This rear gearbox half locates a toy robot's motor, gears, crank and legs. Datum: the motor's axis at its front face (x sideways, y back, z up, mm). The motor, 20.4 across, 15.4 over flats and 25.1 long, with a 6.15 boss, enters from behind. The front half meets it at y = −1.5, with 4.03 sockets for screwed joints at (−24.3, 8.5) and (24.3, 25.5). Gear pins of 2 mm end at (8.1, 5.7), y = −2, and (10.2, 16.9), y = 0.2; an 8.6 crank hub turns at (0, 22), behind an output gear 18.6 across that ends at y = −2.1 and must stay on its seat. Behind y = 13.8 slides a yoke 24.6 wide. Leg links 5.4 thick, with 5.8 holes, hang at (±11, 50.5) from y = 16.3, each pressing up to 110 N on its pivot. A cover closes at y = 25.1, screwed on at the legs' pivots and at (±12, −7). Shell posts meet it at (±25.3, 17) and (±21.5, 35.5), y = −1.5. Volume: 100,000 a year.

Every axis has to keep its distance from the others, so one moulding carries them all and the mould sets the centres. ABS is enough: the bearings are greased holes, and injection moulding forms them with the walls, which are 1.4 mm thick.

The motor's pocket follows its flats with 0.25 mm a side at the mouth, which the draft narrows to 0.1 mm at the can's front face; this stops the can from turning. A boss lengthens the crank's bearing to 3 mm. Posts inside hold the rear ends of the gear pins, with a cone at each mouth so that the pins find their holes.

The hip posts are 5.4 mm thick and solid at the root. With 110 N acting 2.8 mm out, the stress is 110 × 2.8 / 15.5 = 20 MPa, before the cover shares the load.

Two 4 mm spigots round the joint screws line up the halves. Four lugs, 2.4 mm thick, screw to the shell's posts. Two ribs, 25 mm apart, guide the yoke.

The model, in CadQuery:

```python
"""Gearbox rear. The brief's datum, the motor's axis at its front face, lies at (0, -16, 63.5) here; the axes point the same way."""

import math
import cadquery as cq

WALL = 1.6
GAP = 0.1  # between mouldings that nest
PLAY = 0.2  # between a moulding and what moves on it
RUN = 0.3  # where both are mouldings, or one swells with damp
DRAFT, PIN_DRAFT = 1, 0.6
PILOT_D = 1.75
CLEAR_D = 2.5
POST_D = 4.8
LEAD_IN = 0.5
HIP_X, HIP_Z, HIP_D, HIP_BOSS_D, LEG_Y, LEG_T = 11, 114, 5.4, 8, 3, 5.4
MOTOR_Z, MOTOR_FACE_Y = 63.5, -16
MOTOR_D = 20.4
MOTOR_FLATS = 15.4
MOTOR_L = 25.1
MOTOR_BOSS_D = 6.15
MODULE = 0.5
STAGES = [(8, 32), (10, 36), (10, 36)]
GEAR_W = 2.2
MESH_IN = 0.08
GEAR_Y, PIN_D, PIN_L, FIRST_GEAR_ANGLE = (-25.6, -23, -20.3), 2, 10, 35
CRANK_Z = 85.5
ARM_THROW = 3.5
CRANK_HUB_D = 8.6
BOX, BOX_R, BOX_WALL, BOX_Y = (44, 59, 97), (6, 13), 1.4, (-27.4, -17.5, -2.2)  # width, bottom, top; front, split, deck
BOX_HEAD = (32.6, 119.5)  # the rear half rises to the hips: its width plus 1, its top
SPIGOT_D, SPIGOT_H = 4, 1.5
BOX_SCREWS, BOX_MOUNTS = [(-24.3, 72), (24.3, 89)], [(25.3, 80.5), (-25.3, 80.5), (21.5, 99), (-21.5, 99)]
COVER_SCREWS = [(HIP_X, HIP_Z), (-HIP_X, HIP_Z), (12, 56.5), (-12, 56.5)]
MOUNT_T = 2.4
SLIDER_T = 2
SLIDER_W = 24.6
SLIDER_BAR = (15, 20.8)
MOTOR_BACK_Y = MOTOR_FACE_Y + MOTOR_L
CENTRES = [MODULE * sum(stage) / 2 - MESH_IN for stage in STAGES]


def polar(radius, angle, centre=(0, 0)):
    return centre[0] + radius * math.cos(math.radians(angle)), centre[1] + radius * math.sin(math.radians(angle))


def bearing(a, b):
    return math.degrees(math.atan2(b[1] - a[1], b[0] - a[0]))


MOTOR_AT, CRANK_AT = (0, MOTOR_Z), (0, CRANK_Z)
FIRST_AT = polar(CENTRES[0], FIRST_GEAR_ANGLE, MOTOR_AT)
SECOND_AT = polar(CENTRES[1], bearing(FIRST_AT, CRANK_AT) - math.degrees(math.acos(math.dist(FIRST_AT, CRANK_AT) / 2 / CENTRES[1])), FIRST_AT)


def sheet(at, y):
    """The workplane square to y, with its origin at (x, z)."""
    return cq.Workplane("XZ", origin=(at[0], y, at[1]))


def peg(at, a, b, d, draft=0):
    """A round feature along y: d across at a, and wider by its draft toward b."""
    base, way, length = cq.Vector(at[0], a, at[1]), cq.Vector(0, math.copysign(1, b - a), 0), abs(b - a)
    if not draft:
        return cq.Solid.makeCylinder(d / 2, length, base, way)
    return cq.Solid.makeCone(d / 2, d / 2 + length * math.tan(math.radians(draft)), length, base, way)


def pilot(at, mouth, floor, d=PILOT_D):
    """A cored hole for a tapping screw or a peg: d across where that grips, a little wider at its mouth."""
    return peg(at, mouth, floor, d + 0.07, -PIN_DRAFT)


def lead_in(at, mouth, inward, d, size=LEAD_IN):
    """The chamfer at the mouth of a hole d across that runs along y, inward from there."""
    return peg(at, mouth + inward * size, mouth, d, 45)


def turned(profile, at):
    """A profile of (radius, place along y) revolved about that axis."""
    return cq.Workplane("XY", origin=(at[0], 0, at[1])).polyline(profile).close().revolve(360, (0, 0, 0), (0, 1, 0))


def rib(at, length, root, tip, thickness=1.2, angle=0):
    """A drafted rib that is so thick at its tip."""
    swell = 2 * abs(tip - root) * math.tan(math.radians(PIN_DRAFT))
    return (
        sheet(at, root)
        .transformed(rotate=(0, 0, angle))
        .rect(length + swell, thickness + swell)
        .extrude(root - tip, taper=PIN_DRAFT)
    )


def box_prism(a, b, wall=0):
    """The box and its head, less a wall all round, from a to b; it narrows toward b."""
    width, low, high = BOX
    plan = (
        cq.Sketch()
        .rect(width - 2 * wall, high - low - 2 * wall)
        .vertices(">Y")
        .fillet(BOX_R[0] - wall)
        .reset()
        .vertices("<Y")
        .fillet(BOX_R[1] - wall)
        .reset()
    )
    head = (
        cq.Sketch()
        .rect(BOX_HEAD[0] - 2 * wall - 1, BOX_HEAD[1] - low - 20 - wall)
        .vertices()
        .fillet(4 - wall)
        .reset()
    )
    lower = sheet((0, (low + high) / 2), a).placeSketch(plan).extrude(a - b, taper=DRAFT)
    upper = sheet((0, (BOX_HEAD[1] - wall + low + 20) / 2), a).placeSketch(head).extrude(a - b, taper=DRAFT)
    return lower.union(upper)


def motor_prism(by, a, b, draft=PIN_DRAFT):
    """The motor's outline, grown by so much, from a to b; it narrows toward b."""
    flats = sheet(MOTOR_AT, a).rect(30, MOTOR_FLATS + 2 * by).extrude(a - b, taper=draft)
    return flats.intersect(peg(MOTOR_AT, a, b, MOTOR_D + 2 * by, -draft))


def box_ears(places, y0, y1):
    return [
        sheet(polar(2.4, bearing(at, (0, 82)), at), y0).slot2D(11, 6.2, bearing(at, (0, 82))).extrude(y0 - y1)
        for at in places
    ]


def pin_y(stage):
    return GEAR_Y[stage] - 2.4 - 0.4 * stage


_, split, deck = BOX_Y
floor, hip = deck - BOX_WALL, LEG_Y - LEG_T / 2 - GAP

room = (
    box_prism(split, floor, BOX_WALL)
    .cut(motor_prism(1.7, floor, split))
    .cut(rib((0, BOX[2] - BOX_WALL / 2), BOX_HEAD[0] - 1, floor, split, BOX_WALL - PLAY))
)

box = box_prism(split, deck).union(motor_prism(1.8, split, deck))
solids = box_ears(BOX_MOUNTS, split, split + MOUNT_T) + box_ears(BOX_SCREWS, split, split + WALL)
solids += [peg(at, split + 6.5, split, POST_D, DRAFT) for at in BOX_SCREWS]
solids += [peg(at, MOTOR_BACK_Y, split, POST_D - 0.2, PIN_DRAFT) for at in COVER_SCREWS[2:]]
for solid in solids:
    box = box.union(solid)
box = box.cut(room)

# Two spigots round the screws line the halves up; a boss lengthens the crank's bearing
r, nose = SPIGOT_D / 2, split - SPIGOT_H + GAP
solids = [turned([(0, nose), (r - 0.4, nose), (r, nose + 0.6), (r, split), (0, split)], at) for at in BOX_SCREWS]
solids += [peg(CRANK_AT, floor - WALL, floor, CRANK_HUB_D + 2.8, DRAFT)]

# Posts of the gear pins, ribs that keep the output gear on its seat, hip posts, guide ribs of the slider
solids += [peg(at, GEAR_Y[stage + 1] + GEAR_W + 2 * PLAY, floor, 4.3, PIN_DRAFT) for stage, at in enumerate((FIRST_AT, SECOND_AT))]
solids += [rib(polar(8.1, angle, CRANK_AT), 2.8, floor, GEAR_Y[2] + GEAR_W + RUN, angle=angle) for angle in (30, 150, 270)]
hip_post = [
    (0, deck),
    (HIP_BOSS_D / 2 + GAP, deck),
    (HIP_BOSS_D / 2, hip),
    (HIP_D / 2 + 0.06, hip),
    (HIP_D / 2, hip + LEG_T + PLAY),
    (HIP_D / 2 - 0.3, MOTOR_BACK_Y),
    (0, MOTOR_BACK_Y),
]
solids += [turned(hip_post, at) for at in COVER_SCREWS[:2]]
top = CRANK_Z - ARM_THROW + SLIDER_BAR[0] - GAP
solids += [
    cq.Workplane("XY", origin=(side * (SLIDER_W + PLAY + 1.6) / 2, deck, CRANK_Z - 11)).box(
        1.6 - PLAY, PLAY + SLIDER_T, top - 0.3 - (CRANK_Z - 11), centered=(True, False, False)
    )
    for side in (1, -1)
]
for solid in solids:
    box = box.union(solid)

# Motor pocket, bearings and screw holes
holes = [motor_prism(0.25, deck, MOTOR_FACE_Y), peg(MOTOR_AT, split, deck, MOTOR_BOSS_D + GAP), peg(CRANK_AT, split, deck, CRANK_HUB_D + RUN)]
holes += [peg(at, -30, pin_y(stage) + PIN_L + GAP, PIN_D + 0.05) for stage, at in enumerate((FIRST_AT, SECOND_AT))]
holes += [pilot(SECOND_AT, deck, pin_y(1) + PIN_L + 1.5, 2.2)]
holes += [lead_in(at, GEAR_Y[stage + 1] + GEAR_W + 2 * PLAY, 1, PIN_D) for stage, at in enumerate((FIRST_AT, SECOND_AT))]
holes += [motor_prism(0.25 + LEAD_IN, deck, deck - 2 * LEAD_IN, 30), lead_in(MOTOR_AT, MOTOR_FACE_Y, -1, MOTOR_BOSS_D)]
holes += [peg(at, split, split + MOUNT_T, CLEAR_D) for at in BOX_MOUNTS] + [pilot(at, nose, split + 7) for at in BOX_SCREWS]
holes += [pilot(at, MOTOR_BACK_Y, 0.8) for at in COVER_SCREWS] + [pilot(at, split, -2, 2.6) for at in COVER_SCREWS[2:]]
holes += [peg(at, hip - 1.4, floor - 1, 4.6, DRAFT) for at in COVER_SCREWS[:2]]
for hole in holes:
    box = box.cut(hole)

result = box
```
